A bundle of electric wires runs along the side of a diesel crawler, from the dash to the battery. It needs holding at three places on the frame.

- The bundle has up to 16 wires of 3 to 4 mm and is up to 24 mm across.
- It passes straight through each holder, close to a flat face of painted mild steel: once an upright tube, once a cross tube and once a tray.
- The holder must not open or lose the bundle through vibration, nor cut the insulation.
- The wires are threaded in from one end before their plugs are fitted.
- The load is only the wires' own weight and an occasional tug by hand.
- Mud, water, warm air from the engine.
- Needed: 600 a year.

Because the wires are threaded in before their plugs go on, the holder can be a closed ring. It has no clip to shake open and no strap to age in warm air.

A slice of round S235 tube is enough: 34 mm outside, 3 mm wall, 16 mm long. The 28 mm bore leaves about 2 mm round the 24 mm bundle, so wires can still be drawn through one at a time. The ring's side touches the flat face along a 16 mm line and is welded there. The same piece fits all three places.

The saw leaves sharp edges just where the wires rub. Both ends of the bore therefore have to be deburred before the ring is welded and painted.

The model, in build123d:

```python
"""Loom ring."""

import cmath
import math
from build123d import *

LEAD_IN = 0.6
LOOM_RING = 34


def bearing_of(p):
    return math.degrees(cmath.phase(p))


def xy(p):
    return (p.real, p.imag)


KEYS = {6: (6, 3.5), 8: (7, 4), 10: (8, 5), 12: (8, 5)}  # DIN 6885: height and depth in the shaft, by width


def outline(points):
    """A face through corners (x, y), or (x, y, radius) where they are rounded."""
    edges, ends = [], []
    for before, here, after in zip(points[-1:] + points[:-1], points, points[1:] + points[:1]):
        p = Vector(here[:2])
        u, v = (Vector(before[:2]) - p).normalized(), (Vector(after[:2]) - p).normalized()
        r, half = (here[2] if len(here) > 2 else 0), math.acos(max(u.dot(v), -1)) / 2
        ends.append((p + u * (r / math.tan(half)), p + v * (r / math.tan(half))))
        if r:
            edges.append(Edge.make_three_point_arc(ends[-1][0], p + (u + v).normalized() * (r / math.sin(half) - r), ends[-1][1]))
    edges += [Edge.make_line(a[1], b[0]) for a, b in zip(ends, ends[1:] + ends[:1]) if (a[1] - b[0]).length > 1e-6]
    face = Face(Wire(edges))
    return face if face.normal_at().Z > 0 else -face


def revolved(profile):
    return Solid.revolve(Plane.XZ * outline(profile), 360, Axis.Z)


def turned(start, outside, inside=(), lead_in=LEAD_IN):
    """A round piece from z = start. Each length is (diameter, z of its end), or ((first, last diameter), z) for a cone; square corners get a lead-in."""
    def corners(lengths):
        starts = [start] + [z for _, z in lengths]
        return [complex(d / 2, z) for (size, end), begin in zip(lengths, starts) for d, z in zip(size if isinstance(size, tuple) else (size, size), (begin, end))]
    ring = list(dict.fromkeys(corners(outside) + corners(inside or [(0, outside[-1][1])])[::-1]))
    profile = []
    for a, p, b in zip(ring[-1:] + ring[:-1], ring, ring[1:] + ring[:1]):
        broken = lead_in and p.real > 0 and bearing_of((b - p) / (p - a)) > 78 and min(abs(a - p), abs(b - p)) > 2 * lead_in
        profile += [p + (q - p) / abs(q - p) * lead_in for q in (a, b)] if broken else [p]
    return revolved([xy(p) for p in profile])


def round_piece(start, outside, inside=(), seats=(), keyway=None, lead_in=LEAD_IN):
    """A turned piece. seats: (shaft diameter, key width, length, z of the middle, side in x); keyway: (bore, key width), toward +x."""
    with BuildPart() as part:
        add(turned(start, outside, inside, lead_in))
        for d, width, length, z, side in seats:
            with BuildSketch(Plane((side * (d / 2 - KEYS[width][1]), 0, z), x_dir=(0, 0, 1), z_dir=(side, 0, 0))):
                SlotOverall(length, width)
            extrude(amount=KEYS[width][1] + 0.1, mode=Mode.SUBTRACT)
        if keyway:
            add(key_slot(*keyway), mode=Mode.SUBTRACT)
    return part.part


def keyway_top(bore, width):
    return bore / 2 + KEYS[width][0] - KEYS[width][1] + 0.3


def key_slot(bore, width):
    return Solid.make_box(keyway_top(bore, width), width, 1000, Plane((0, -width / 2, -500)))


bore = LOOM_RING - 6
outside = LOOM_RING
width = 16

result = round_piece(0, [(outside, width)], [(bore, width)], lead_in=0)
```
